The back of a small fan's hub has an open pocket in which the motor's lead is laid. Something has to close it once the lead is in.

1. The pocket is a ring, from 11 to 30 mm in diameter. The rim round it and the seat in its middle end flush, in one plane. The rim is 32.8 mm across outside; one slot and the lead's groove break it.
2. The seat has a 7.15 mm bore for the motor's bearing tube, which ends 0.5 mm below that plane.
3. The cover must not stand out past the rim into the airstream.
4. It carries no load except stray pushes from the lead. The air is indoor air, warmed by the cooler.
5. It is fitted by hand in one movement, and 60,000 are needed a year.

Nothing pushes on this cover but a few thin wires, so adhesive film is enough: PET, 0.2 mm thick. A moulded lid would need catches in a rim that is only 1.4 mm wide.

It is a plain disc, 32 mm across. That gives a 1 mm band of adhesive on the rim and leaves 0.4 mm to the rim's edge all round, so a disc laid slightly off centre still does not stand out. It also sticks to the seat in the middle, which supports the film across the pocket, and covers the bore there.

Being round and without holes, it needs no turning to fit. A steel-rule die cuts it from the strip.

The part in OpenSCAD (millimetres):

```openscad
// Hub cover. Its adhesive side is at z = 0, the plane of the rim; the hub lies toward +z.

$fn = 96;

COVER_D = 32;
COVER_T = 0.2;

translate([0, 0, -COVER_T])
    cylinder(d = COVER_D, h = COVER_T);
```
